We need the right half of the middle housing of a fume cabinet: side wall, half the rear and half the door frame. It meets the left half on the centre plane. Datum: foot and outer rear face.

- **Floor:** steel, 391 x 356 mm, corner radius 2 mm, inside the foot.
- **Top flange:** 395 x 360 mm, lies on the top edge at 290 mm.
- **Door rim:** 317 wide, 259 high outside, corner radius 13.5 mm, from 18.5 mm up.
- **Two filter clamp beams:** they span the housing, 360 mm from end to end. Their end tabs, 2 mm thick and 16 mm high, are centred 42 and 340 mm from the rear, 40 mm up. Their height sets the filter's seal.
- **Door sensor:** M8, in the front, 167 mm from the centre plane, 267 mm up.

Suction reaches 10 kPa; joints must be airtight. 600 a year.

Suction on the large side wall sets the thickness, and the clamp beams explain why the housing comes in halves: at 360 mm they are longer than the 356 mm inside, so their tabs can enter only as the halves close.

The half is one sheet of 2 mm DC01, laser cut and folded twice to a U, 395 mm deep with 180 mm flanges. Taken as a plate clamped all round, the side wall sees about 0.42 x 0.01 x 290² / 2² = 88 MPa. In 1.5 mm it would be 157 MPa, and this steel may yield from 140.

The beams' slots are 2.2 x 16.2 mm, so laser-cut edges set their height to 0.1 mm either way. They are welded shut and ground flush. The top edge, also cut, seats the flange at 290 mm.

Inside bend radii of 2 mm match the floor's corners. The seams fall at the middle of front and rear, on flat sheet that is easy to weld and grind. The sensor has an 8.5 mm hole.

The part in FreeCAD (millimetres):

```python
"""Middle shell right. The foot is z = 0, the centre plane y = 0, and the outer rear face x = -205."""

from math import cos, radians
import FreeCAD as App
import Part
from FreeCAD import Vector

WALL = 2  # shells and doors bear 10 kPa
LIGHT = 1.5
TAB_PLAY = 0.2  # of a tab in its slot
WIDTH, DEPTH = 360, 395
CASTOR_H = 74
LOWER_H = 396
MIDDLE_H = 296
REAR = -205
FRONT = REAR + DEPTH
SIDE = WIDTH / 2
LOWER_Z = CASTOR_H
MIDDLE_Z = LOWER_Z + LOWER_H
TOP_Z = MIDDLE_Z + MIDDLE_H
FLANGE_T = 5
TAPE_GAP = 1
FLANGE_DROP = TAPE_GAP + FLANGE_T
OPENING = (20, 276)
OPENING_W, OPENING_R = 314, 12
SENSOR_AT = (167, 267)
SENSOR_HOLE = 8.5
FILTER_X = -14
MAIN_H = 205
COLLAR_H = 19
FILTER_GASKET_T = 8
FILTER_SQUEEZE = 3
MAIN_Z = TOP_Z - COLLAR_H - FILTER_GASKET_T + FILTER_SQUEEZE - MAIN_H
CAM_R = 21
THROW = 4
PAST_CENTRE = 8
LIFT = 2 * THROW * cos(radians(PAST_CENTRE))
SHAFT_Z = -WALL - CAM_R - LIFT / 2
BEAM_X = 148
BEAM_TAB = 16  # stands in a slot of the side wall, which sets the gasket's squeeze; welded shut and ground flush
SHAFT_HEIGHT = MAIN_Z + SHAFT_Z - MIDDLE_Z


def rounded(box, axis, r):
    """The box with its edges along the axis rounded."""
    edges = [e for e in box.Edges if e.tangentAt(e.FirstParameter).cross(axis).Length < 1e-6]
    return box.makeFillet(r, edges)


def half_shell(height):
    """One side wall with half of the rear wall and half of the door frame; the seams are welded and ground"""
    sill, head = OPENING
    outside = Part.makeBox(DEPTH, WIDTH, height, Vector(REAR, -SIDE, 0))
    inside = Part.makeBox(DEPTH - 2 * WALL, WIDTH - 2 * WALL, height, Vector(REAR + WALL, -SIDE + WALL, 0))
    shell = rounded(outside, Vector(0, 0, 1), 2 * WALL).cut(rounded(inside, Vector(0, 0, 1), WALL))

    opening = Part.makeBox(3 * WALL, OPENING_W + 2 * LIGHT, head - sill + 2 * LIGHT,
                           Vector(FRONT - 2 * WALL, -OPENING_W / 2 - LIGHT, sill - LIGHT))
    shell = shell.cut(rounded(opening, Vector(1, 0, 0), OPENING_R + LIGHT))
    shell = shell.common(Part.makeBox(DEPTH, SIDE, height, Vector(REAR, 0, 0)))

    # slots for the clamp beams
    slot_w, slot_h = WALL + TAB_PLAY, BEAM_TAB + TAB_PLAY
    for x in (-BEAM_X - WALL / 2, BEAM_X + WALL / 2):
        corner = Vector(FILTER_X + x - slot_w / 2, SIDE - 2 * WALL, SHAFT_HEIGHT - slot_h / 2)
        shell = shell.cut(Part.makeBox(slot_w, 3 * WALL, slot_h, corner))
    return shell


shell = half_shell(MIDDLE_H - FLANGE_DROP)
sensor_hole = Part.makeCylinder(SENSOR_HOLE / 2, 3 * WALL, Vector(FRONT - 2 * WALL, *SENSOR_AT), Vector(1, 0, 0))

result = shell.cut(sensor_hole)
Part.show(result)
```
